On the side of a milling head a toothed belt joins a pulley 259 across to one of 134, whose shaft lies 287 higher and 66 nearer the column; this part closes the front of their guard, keeps hands and hoses out, and lets the belt be seen and its heat escape. Measured from the large pulley's shaft, the guard's sheet rim, to which it is joined, curves round that shaft at a radius of 152, round the other at 125, and round a point 161 up and 194 toward the column at 40; two posts 16 across flats with M8 threads end level with the rim, at 151 up and 202 toward the column, and at 307 up and 34 away from it. The pulleys end 33 behind the rim's edge, the machine's doors stay locked while they turn, and eight are needed a year.

A flat sheet with some hundreds of holes is work for a laser: outline and holes are cut in one run, with no tool to pay for. The sheet is S235, 1.9 thick, cut to the rim's outer shape so that the two can be welded and painted as one.

The holes are 11 across, each 18 from its neighbours. That opens about a third of the perforated area (95 mm² of every 281) to light and air, and leaves 7 of metal between holes. No hand or hose passes them. A finger might, and could reach the pulleys: ISO 13857 asks for 80 between a round hole of this size and a moving part, and they end 35 behind the sheet's outer face. So, as drawn, it is the locked doors, not the grille, that keep fingers safe while the belt runs. The holes must come down to 10: for these the standard asks for only 20, and at the same spacing they still open 28% of the area.

A border of at least 10 stays plain for the weld. Round each post no hole has its centre closer than 16, so post and screw head both bear on full metal. Two holes of 9 take the M8 screws.

The model, in build123d:

```python
"""Belt guard grille.

The origin lies on the milling cutter's axis, in the middle of its width; x runs along that axis, y away from the column, z up.
The sheet's outer face is at x = -330, and the large pulley's shaft at y = 4.4, z = 729.3.
"""

import math
from typing import NamedTuple
from build123d import *

THIN = 1.9
CLEAR = {4: 4.5, 5: 5.5, 6: 6.6, 8: 9, 10: 11, 12: 13.5, 14: 15.5, 16: 17.5, 20: 22, 24: 26, 30: 33}
COARSE = {5: 5.8, 6: 7, 8: 10}
CAP = {4: (7, 3), 5: (8.5, 4), 6: (10, 5), 8: (13, 6), 10: (16, 8), 12: (18, 10), 14: (21, 12), 16: (24, 14), 20: (30, 17), 24: (36, 19), 30: (45, 22)}
G18 = (9.73, 0.907)
G14 = (13.16, 1.337)
G12 = (20.96, 1.814)
G34 = (26.44, 1.814)
PORT = {G18: (8.8, 10, 5), G14: (11.8, 13, 7), G12: (19, 15, 10), G34: (24.5, 17, 12)}  # ISO 1179 ports: core, depth of the thread; a DIN 906 plug's key
CASE_HALF = 160
SLOW_MODULE, SPINDLE_TEETH, IDLER_TEETH, PINION_TEETH = 6, 30, 36, 18
FAST_MODULE, WHEEL_TEETH, INPUT_TEETH = 4, 60, 20
TRAIN_ANGLES, BELT_SPAN = (81, 87.5, 90, 103), 294.4
MOTOR_PLATE_T = 25
GUARD_X = (-330, -195)
GUARD_LOBE = (-190, 890)
GUARD_RADII = (152, 125, 40)
CUT, ADD = Mode.SUBTRACT, Mode.ADD
PX = (1, 0, 0)
NX = (-1, 0, 0)
PY = (0, 1, 0)
UP = (0, 0, 1)


def at(x, y, z, way=UP, across=None):
    """A place whose z axis points along way, and whose x axis points across."""
    return Plane((x, y, z), x_dir=across or (PY if abs(way[0]) > 0.5 else PX), z_dir=way).location


def radial(radius, angle, centre=(0, 0)):
    return centre[0] + radius * math.cos(math.radians(angle)), centre[1] + radius * math.sin(math.radians(angle))


def on(frames, places):
    """Each of the places in each of the frames."""
    listed = lambda v: v if isinstance(v, list) else [v]
    return [frame * place for frame in listed(frames) for place in listed(places)]


class Screws(NamedTuple):
    """A screwed joint. Each place lies under a head; the thread begins at grip below it."""
    d: int
    length: float
    grip: float
    places: list
    coarse: bool = False  # wider holes, where the screws of a sheet stand far apart

    def on(self, frames):
        return self._replace(places=on(frames, self.places))

    def seen_from(self, frame):
        return self.on(frame.inverse())


class Holes(NamedTuple):
    """Like holes. Each place lies at a mouth and points out of it."""
    d: float
    depth: float
    places: list
    thread: tuple = ()  # diameter, pitch, depth
    seat: tuple = ()  # a counterbore above the mouth: diameter, height
    fit: bool = False  # reamed or bored

    on, seen_from = Screws.on, Screws.seen_from


def rod(places, d, z0, z1, mode=ADD):
    """A cylinder from z0 to z1 along the z axis of each place."""
    with Locations(*on(places, Pos(0, 0, (z0 + z1) / 2))):
        Cylinder(d / 2, abs(z1 - z0), mode=mode)


def bore(places, d, z0, z1):
    rod(places, d, z0, z1, CUT)


def clearance(joint, sunk=0):
    """Clearance holes for a screwed joint, counterbored if sunk."""
    return Holes((COARSE if joint.coarse else CLEAR)[joint.d], joint.grip, joint.places, seat=(CAP[joint.d][0] + (2 if joint.d < 20 else 4), sunk) if sunk else ())


def core_of(thread):
    """Diameter and depth of the hole that a blind thread is tapped in."""
    d, pitch, deep = thread
    return PORT[d, pitch][0] if (d, pitch) in PORT else round(d - pitch, 1), deep + math.ceil(3 * pitch)


def hole_section(holes):
    """Half the section of a hole: counterbore, thread, its core, and the drilling that goes on."""
    steps, top = [(holes.d, holes.depth)], holes.seat[1] if holes.seat else 0
    if holes.thread:
        core = core_of(holes.thread)
        steps = [holes.thread[::2], *[core] * (core[0] > holes.d), *steps]
    points = [(0, top)]
    for d, depth in [(holes.seat[0], 0), *steps] if holes.seat else steps:
        if -depth < points[-1][1]:
            points += [(d / 2, points[-1][1]), (d / 2, -depth)]
    return points + [(0, points[-1][1])]


def drill(*sets):
    forms = [Solid.revolve(outline(Plane.XZ, hole_section(holes)).face(), 360, Axis.Z) for holes in sets]
    add([place * form for holes, form in zip(sets, forms) for place in holes.places], mode=CUT)


def clear(joint, sunk=0):
    drill(clearance(joint, sunk))


def outline(plane, points):
    """A polygon on a plane; a third number on a point rounds that corner."""
    with BuildSketch(plane) as sketch:
        Polygon(*[p[:2] for p in points], align=None)
        for radius in sorted({p[2] for p in points if len(p) > 2 and p[2]}):
            corners = [p[:2] for p in points if p[2:] == (radius,)]
            fillet([v for v in sketch.vertices() if any(math.dist((v.X, v.Y), c) < 1e-4 for c in corners)], radius)
    return sketch.sketch


MESHES = [(SLOW_MODULE, SPINDLE_TEETH, IDLER_TEETH), (SLOW_MODULE, IDLER_TEETH, IDLER_TEETH), (SLOW_MODULE, IDLER_TEETH, PINION_TEETH), (FAST_MODULE, WHEEL_TEETH, INPUT_TEETH)]
CENTRES, PHASES = [(0, 0)], [0]
for (mesh_module, driven, driver), lean in zip(MESHES, TRAIN_ANGLES):
    CENTRES.append(radial(mesh_module * (driven + driver) / 2, lean, CENTRES[-1]))
    PHASES.append(lean + 180 - (180 - (lean - PHASES[-1]) * driven) / driver)
MOTOR_CENTRE = radial(BELT_SPAN, TRAIN_ANGLES[-1], CENTRES[-1])
GUARD_POSTS = [at(-CASE_HALF - MOTOR_PLATE_T, y, z, NX) for y, z in ((GUARD_LOBE[0] - 8, GUARD_LOBE[1] - 10), (MOTOR_CENTRE[0] + 100, MOTOR_CENTRE[1] + 20))]
GUARD_POST_L = -GUARD_X[0] - THIN - CASE_HALF - MOTOR_PLATE_T
GUARD_POST_SCREW = Screws(8, 16, THIN, [Pos(0, 0, GUARD_POST_L + THIN)])


def round_hull(circles, x):
    """The outline round circles (centre, radius) that are listed anticlockwise, across x."""
    pairs = list(zip(circles, circles[1:] + circles[:1]))
    ways = [math.degrees(math.atan2(b[1] - a[1], b[0] - a[0]) - math.acos((r - s) / math.dist(a, b))) for (a, r), (b, s) in pairs]
    with BuildSketch(Plane.YZ.offset(x)) as hull:
        with BuildLine():
            for ((a, r), (b, s)), way, onward in zip(pairs, ways, ways[1:] + ways[:1]):
                Line(radial(r, way, a), radial(s, way, b))
                ThreePointArc(radial(s, way, b), radial(s, way + (onward - way) % 360 / 2, b), radial(s, onward, b))
        make_face()
    return hull.sketch


def guard_outline(x, inset=0):
    return round_hull([(centre, radius - inset) for centre, radius in zip((CENTRES[-1], MOTOR_CENTRE, GUARD_LOBE), GUARD_RADII)], x)


field, posts = guard_outline(GUARD_X[0], 16).face(), [(p.position.Y, p.position.Z) for p in GUARD_POSTS]
grid = [(18 * (j + k % 2 / 2), 570 + 15.6 * k) for j in range(-13, 10) for k in range(38)]
with BuildPart() as grille:
    extrude(guard_outline(GUARD_X[0]), amount=THIN, dir=PX)
    bore([at(GUARD_X[0], *p, PX) for p in grid if field.is_inside((GUARD_X[0], *p)) and min(math.dist(p, q) for q in posts) > 16], 11, 0, THIN)
    clear(GUARD_POST_SCREW.on(GUARD_POSTS))

result = grille.part
```
